- Closes the back of a crawler's lift housing and carries the reversing camera and its two lamps, all looking straight back.
- Datum: deck level on the crawler's middle plane, in the housing's rear face. y is across, z up.
- The housing's face is 74 mm wide and reaches z = 59. Its opening is 48 × 19 mm, centred at z = 35.
- M3 threads in that face, 5.5 mm deep: y = ±31.5, z = 18; y = ±34.5, z = 29.5; y = ±19, z = 53.
- Camera: sealed, 15.9 mm diameter, 24 mm long, at y = 0, z = 35.
- Lamps: sealed, 11.9 mm diameter, 12 mm long, at y = ±17, z = 35.
- Together they give off up to 7 W.
- Behind the cover, 22 mm of deck must stay free of it.
- Gas at 1 bar inside; sewage, knocks and 10 m of water outside.
- Quantity: 150 a year.

Three round modules have to sit gas-tight in a plate that also sheds their heat. A 7 mm plate of 6061, milled from both sides and anodised, does this.

Each module enters from inside into a pocket 5.5 mm deep: 16 mm for the camera, 12 mm for the lamps. A 1.5 mm lip is left in front, with openings of 12 and 9 mm. Gas pushes the modules on to their lips, and adhesive seals them.

One cord seal runs round all three, in a groove 2.1 mm wide and 1.15 mm deep on a 56 × 27 mm path outside the housing's opening. Gas presses on that area with about 0.1 × 56 × 27 = 150 N, little for six M3 screws.

The heads sink 3.5 mm into the plate, out of reach of knocks from behind. The two at y = ±34.5 stand so near the edge that their counterbores notch the sides. Their heads stand 0.25 mm out of these notches, where a knock from the side can still touch them. The cover starts 0.5 mm above the deck, and its upper corners slope in.

The part in build123d (millimetres):

```python
"""Rear cover. The brief's datum lies at x = -128, z = 104; x points forward."""

from collections import namedtuple
from math import radians, tan
from build123d import *

CORD_GROOVE = 2.1
CORD_DEPTH = 1.15
FINE_GROOVE = 1.6
FINE_DEPTH = 0.85
DECK_TOP = 104
HOUSING_REAR = -128
HOUSING_Y = 37
HOUSING_TOP = 163
REAR_COVER_T, REAR_COVER_KNEE, REAR_COVER_TOP_Y = 7, 137, 26
REAR_EYE_Z, REAR_LAMP_Y = 139, 17
REAR_SCREWS = [(s * y, z) for y, z in ((31.5, 122), (19, 157)) for s in (-1, 1)]
REAR_EDGE_SCREWS = [(s * 34.5, 133.5) for s in (-1, 1)]  # their counterbores notch the cover's sides
CLEARANCE = {1.6: 1.8, 2: 2.4, 2.5: 2.9, 3: 3.4, 4: 4.5, 5: 5.5, 6: 6.6}
CAP_HEAD = {2: (3.8, 1.5), 2.5: (4.5, 2), 3: (5.5, 2.5), 4: (7, 3), 5: (8.5, 4), 6: (10, 5)}  # ISO 4762: head, key
X = Vector(1, 0, 0)
Y = Vector(0, 1, 0)
SIDES, CUT = (-1, 1), Mode.SUBTRACT


def cross(x):
    """Sketch in y and z."""
    return Plane.YZ.offset(x)


def aim(at, way, zero=None):
    """A place whose z axis points along way."""
    way = Vector(way).normalized()
    return Location(Plane(origin=at, z_dir=way, x_dir=zero or (Y if abs(way.X) > 0.9 else X - way * way.X)))


def mirrored(half):
    """An outline that is symmetric about its second axis."""
    return [*half, *[(-u, *rest) for u, *rest in reversed(half)]]


def outline(points):
    """A polygon; a third number rounds that corner."""
    with BuildSketch() as sketch:
        Polygon(*[p[:2] for p in points], align=None)
        for u, v, r in [p for p in points if len(p) == 3]:
            fillet(sketch.vertices().sort_by_distance((u, v, 0))[0], r)
    return sketch.sketch


def pad(plane, sketch, amount, mode=Mode.ADD, both=False):
    extrude(plane * sketch, amount, dir=plane.z_dir, both=both, mode=mode)


Holes = namedtuple("Holes", "points way d depth core end through flat fit sink pitch")
HOLES = []  # the part's holes, listed as they are cut
POINT = tan(radians(20))  # drills have 140 degree points


def cut_holes(h):
    r, core = h.d / 2, h.core / 2
    wall = [(h.sink / 2, 0), (r, h.sink / 2 - r)] if h.sink else [(r, 0)]
    wall += [(r, h.depth)] + ([(core, h.depth), (core, h.end)] if h.end > h.depth else [])
    section = [(0, 0), *wall, (0, h.end if h.through or h.flat else h.end + core * POINT)]
    cutter = Solid.revolve(Face(Wire.make_polygon([(u, 0, v) for u, v in section])), 360, Axis.Z)
    add([aim(p, h.way) * cutter for p in h.points], mode=CUT)


def hole(points, way, d, depth, through=False, flat=False, fit=False, sink=0, pitch=None):
    """Holes from points along way. flat: a flat bottom; fit: reamed or bored; sink: diameter of a 90 degree mouth; pitch: tapped."""
    core, end = d, depth
    if pitch:
        core, end = d - pitch, depth if through else depth + 2 * pitch
    elif fit and not (through or flat):
        core, end = round(d - 0.2, 1), depth + 0.8
    HOLES.append(Holes([tuple(p) for p in points], tuple(way), d, depth, core, end, through, flat, fit, sink, pitch))
    cut_holes(HOLES[-1])


def counterbored(points, way, size, depth, seat, head=None):
    """Clearance holes for cap screws, whose heads lie seat deep."""
    hole(points, way, head or CAP_HEAD[size][0] + 0.5, seat, flat=True)
    hole(points, way, CLEARANCE[size], depth, through=True)


def on_x(points, x):
    return [(x, u, v) for u, v in points]


def oblong(length, width, radius, at=(0, 0)):
    with BuildSketch() as sketch:
        with Locations(at):
            RectangleRounded(length, width, radius)
    return sketch.sketch


def band(seam, width):
    """The plan of a seal groove along the outline of seam."""
    wire = seam.faces()[0].outer_wire()
    outer, inner = (Face(wire.offset_2d(s * width / 2)) for s in (1, -1))
    return outer - inner


def groove(plane, seam, fine=False):
    """A seal groove, sunk against the plane's normal."""
    pad(plane, band(seam, FINE_GROOVE if fine else CORD_GROOVE), -(FINE_DEPTH if fine else CORD_DEPTH), CUT)


def rear_seam():
    return oblong(56, 27, 10, (0, REAR_EYE_Z))


back = HOUSING_REAR - REAR_COVER_T
with BuildPart() as cover:
    pad(cross(back), outline(mirrored([(HOUSING_Y, DECK_TOP + 0.5), (HOUSING_Y, REAR_COVER_KNEE), (REAR_COVER_TOP_Y, HOUSING_TOP)])), REAR_COVER_T)
    groove(cross(HOUSING_REAR), rear_seam())
    hole([(HOUSING_REAR, 0, REAR_EYE_Z)], -X, 16, REAR_COVER_T - 1.5, flat=True, sink=16.8)
    hole([(HOUSING_REAR, 0, REAR_EYE_Z)], -X, 12, REAR_COVER_T, through=True)
    hole([(HOUSING_REAR, s * REAR_LAMP_Y, REAR_EYE_Z) for s in SIDES], -X, 12, REAR_COVER_T - 1.5, flat=True, sink=12.8)
    hole([(HOUSING_REAR, s * REAR_LAMP_Y, REAR_EYE_Z) for s in SIDES], -X, 9, REAR_COVER_T, through=True)
    counterbored(on_x(REAR_SCREWS, back), X, 3, REAR_COVER_T, 3.5)
    counterbored(on_x(REAR_EDGE_SCREWS, back), X, 3, REAR_COVER_T, 3.5, head=7)

result = cover.part
```
